This gear and its shaft, in one, turn a helicopter servo's arm. Millimetres, z=0 at the gear's underside.

- Drive: steel pinion, 11 teeth, module 0.5, 25°, shift +0.2, 10.75 away, z0.1-4.8. We need 32 teeth. Above z4.8 a Ø14.64 wheel turns on the pinion's axis.
- Bearings: outer ring Ø9, z-1.2 to 1.8, turns with the gear; bore 6, z7.7-10.7, slides on from above, with 0.2 of float.
- Arm: 23 vee serrations of 90°, Ø5.9 on 5.25, z12.4-15.7; M3 screw, 6 deep.
- Sensor coupling: pressed disc Ø8, z2.0-2.8, entering from below. On it, jaws Ø3.8 to z6.0, a shaft to z6.2, and a peg Ø1×0.7 at radius 3.15.
- Stop pin: Ø1.5×6, radius 5.9, same side as the peg, top z7.2.

Loads are 0.77 N·m and 35 N sideways at z15.7. Grease inside, oil outside; 30,000 yearly.

One piece of C360 brass avoids a joint between wheel and shaft, and it cuts cleanly through turning, hobbing and broaching.

The wheel is 4.4 mm thick, so it meets the pinion over 4.3 mm and passes 0.4 mm under the neighbouring wheel. That wheel comes within 10.75 - 7.32 = 3.43 mm of the axis, so the neck is 6.5 mm across. Its shoulder stops 0.2 mm short of the upper bearing.

From below, stepped bores take the lower bearing, the coupling's disc and its jaws. The bore for the jaws ends 0.85 mm under the drill point of the M3 hole.

The serrations are broached from outside and run out into a groove 0.5 wide and 5.2 across. Here the shaft is weakest in twist: 770 N·mm over 24.6 mm³ gives 31 MPa in shear.

The stop pin has a blind hole 1.48 mm wide and 3.2 deep. It is drilled in the same jig as the peg's hole, so stop and sensor agree.

CAD program (CadQuery, mm):

```python
"""Output gear."""

import math
import cadquery as cq

SLOW_THIN = 0.015
OUTPUT_WHEEL = (0.5, 32, -0.2, SLOW_THIN, 25)
PIN_D = 1.5
EDGE = 0.1
PRESS = 0.01
SEAT_GRIP = 0.06  # the seat of the potentiometer drive (the sensor coupling's disc) is this much under it
OUTPUT_Z, OUTPUT_T = 28, 4.4
NECK_D = 6.5
SPLINE_TEETH, SPLINE_VEE, SPLINE_ROOT_D, SPLINE_ROOT_W = 23, 90, 5.25, 0.1  # JR 23-tooth servo spline, vee serrations
SPLINE_D, SPLINE_Z, SPLINE_TOP, SPLINE_CHAMFER = 5.9, 40.4, 43.7, 0.35
GROOVE_D, GROOVE_W = 5.2, 0.5  # the serrations run out into this groove
ARM_SCREW, ARM_PITCH, ARM_MOUTH, ARM_THREAD, ARM_DRILL_DEPTH = 3, 0.5, 3.6, 6, 7.5  # M3 arm screw
UPPER_BEARING, UPPER_Z = (6, 10, 3), 35.7  # MR106ZZ
LOWER_BEARING, LOWER_Z = (5, 9, 3), 26.8  # MR95ZZ: static rating 169 N, against 107 N at stall
JOURNAL_D = UPPER_BEARING[0] - 0.01  # g6, slides through the bearing as the cover goes on
SHAFT_FLOAT = 0.2  # under the upper bearing, so that the case screws can't clamp the two bearings
RECESS_D = LOWER_BEARING[1] - PRESS  # N7 bearing seat
STOP_R = 5.9
STOP_PIN_IN = 3.2
STOP_BORE = PIN_D - 2 * PRESS
DRILL_POINT = 118
DRIVE_Z = LOWER_Z + LOWER_BEARING[2] + 0.2
DRIVE_D, DRIVE_T = 8, 0.8
DRIVE_SEAT = DRIVE_D - SEAT_GRIP
JAW_ROOM_D = 4.4
JAW_ROOM_H = 3.8
KEY_R = 3.15
KEY_HOLE = 1.05
KEY_HOLE_DEPTH = 0.8


def tip_d(gear):
    module, teeth, shift, *_ = gear
    return module * (teeth + 2 + 2 * shift)


def root_d(gear):
    module, teeth, shift, *_ = gear
    return module * (teeth - 2.5 + 2 * shift)


def point_h(d):
    return d / 2 / math.tan(math.radians(DRILL_POINT / 2))


def polar(r, degrees):
    return r * math.cos(math.radians(degrees)), r * math.sin(math.radians(degrees))


def turned(points, x=0, z=0):
    """A profile of (radius, height) points, revolved about the upright axis through (x, 0, z)."""
    return cq.Workplane("XZ", origin=(x, 0, z)).polyline(points).close().revolve(360, (0, 0, 0), (0, 1, 0))


def gear_outline(plane, gear, outside):
    """Involute teeth with round roots, the first on +x; outside cuts their tips down."""
    module, teeth, shift, thin, pressure_angle = gear
    alpha, pitch_r = math.radians(pressure_angle), module * teeth / 2
    base_r, root_r, tip_r = pitch_r * math.cos(alpha), root_d(gear) / 2, outside / 2
    thickness = module * (math.pi / 2 + 2 * shift * math.tan(alpha)) - thin
    start_r = max(base_r, root_r + 0.3 * module)
    middle_r = (start_r + tip_r) / 2

    def spot(r, tooth, side):
        roll = math.acos(min(base_r / r, 1))
        half = thickness / (2 * pitch_r) + math.tan(alpha) - alpha - math.tan(roll) + roll
        return polar(r, 360 * tooth / teeth + side * math.degrees(half))

    outline = plane.moveTo(*spot(start_r, 0, -1))
    for k in range(teeth):
        outline = (
            outline.threePointArc(spot(middle_r, k, -1), spot(tip_r, k, -1))
            .threePointArc(spot(tip_r, k, 0), spot(tip_r, k, 1))
            .threePointArc(spot(middle_r, k, 1), spot(start_r, k, 1))
            .threePointArc(spot(root_r, k + 0.5, 0), spot(start_r, k + 1, -1))
        )
    return outline.close()


def tooth_spaces(gear, height):
    """What the hob takes from a blank."""
    return gear_outline(cq.Workplane("XY").circle(tip_d(gear)), gear, tip_d(gear) + 0.02).extrude(height)


def spline_outline():
    """The serrated shaft in plan: a vee groove with a flat root between each two teeth."""
    depth = SPLINE_D - SPLINE_ROOT_D
    root, mouth = SPLINE_ROOT_W / 2, SPLINE_ROOT_W / 2 + 0.6 * depth * math.tan(math.radians(SPLINE_VEE / 2))
    return (
        cq.Sketch()
        .circle(SPLINE_D / 2)
        .parray(SPLINE_ROOT_D / 2, 180 / SPLINE_TEETH, 360, SPLINE_TEETH)
        .polygon([(0, -root), (0.6 * depth, -mouth), (0.6 * depth, mouth), (0, root), (0, -root)], mode="s")
        .reset()
    )


top, shoulder, spline = SPLINE_TOP - OUTPUT_Z, UPPER_Z - SHAFT_FLOAT - OUTPUT_Z, SPLINE_Z - OUTPUT_Z
recess, drive = LOWER_Z + LOWER_BEARING[2] - OUTPUT_Z, DRIVE_Z + DRIVE_T - OUTPUT_Z
tip, journal, groove = tip_d(OUTPUT_WHEEL) / 2, JOURNAL_D / 2, GROOVE_D / 2
gear = turned([
    (0, 0), (tip - 2 * EDGE, 0), (tip, 2 * EDGE), (tip, OUTPUT_T - 2 * EDGE), (tip - 2 * EDGE, OUTPUT_T), (NECK_D / 2, OUTPUT_T),
    (NECK_D / 2, shoulder), (journal, shoulder), (journal, spline - GROOVE_W - journal + groove), (groove, spline - GROOVE_W), (groove, spline),
    (SPLINE_D / 2, spline), (SPLINE_D / 2, top - SPLINE_CHAMFER), (SPLINE_D / 2 - SPLINE_CHAMFER, top), (0, top),
])

# Wheel teeth and spline
gear = gear.cut(tooth_spaces(OUTPUT_WHEEL, OUTPUT_T))
serrated = cq.Workplane("XY", origin=(0, 0, spline)).placeSketch(spline_outline()).extrude(top - spline)
gear = gear.cut(cq.Workplane("XY", origin=(0, 0, spline)).circle(SPLINE_D).extrude(top - spline).cut(serrated))

# Arm screw's hole
core = (ARM_SCREW - ARM_PITCH) / 2
gear = gear.cut(turned([
    (0, top), (0, top - ARM_DRILL_DEPTH - point_h(2 * core)), (core, top - ARM_DRILL_DEPTH), (core, top - ARM_THREAD),
    (ARM_SCREW / 2, top - ARM_THREAD), (ARM_SCREW / 2, top - (ARM_MOUTH - ARM_SCREW) / 2), (ARM_MOUTH / 2, top),
]))

# Seats for the lower bearing and the potentiometer drive, room for its jaws, holes for its peg and the stop pin
r, seat = RECESS_D / 2, DRIVE_SEAT / 2
gear = gear.cut(turned([
    (0, 0), (r + 2 * EDGE, 0), (r, 2 * EDGE), (r, recess), (seat + EDGE, recess), (seat, recess + EDGE), (seat, drive),
    (JAW_ROOM_D / 2, drive), (JAW_ROOM_D / 2, drive + JAW_ROOM_H), (0, drive + JAW_ROOM_H),
]))
gear = gear.cut(turned([
    (0, 0), (KEY_HOLE / 2, 0), (KEY_HOLE / 2, KEY_HOLE_DEPTH), (0, KEY_HOLE_DEPTH + point_h(KEY_HOLE)),
], KEY_R, drive))
gear = gear.cut(turned([
    (0, 0), (STOP_BORE / 2, 0), (STOP_BORE / 2, -STOP_PIN_IN), (0, -STOP_PIN_IN - point_h(STOP_BORE)),
], STOP_R, OUTPUT_T))

result = gear
```
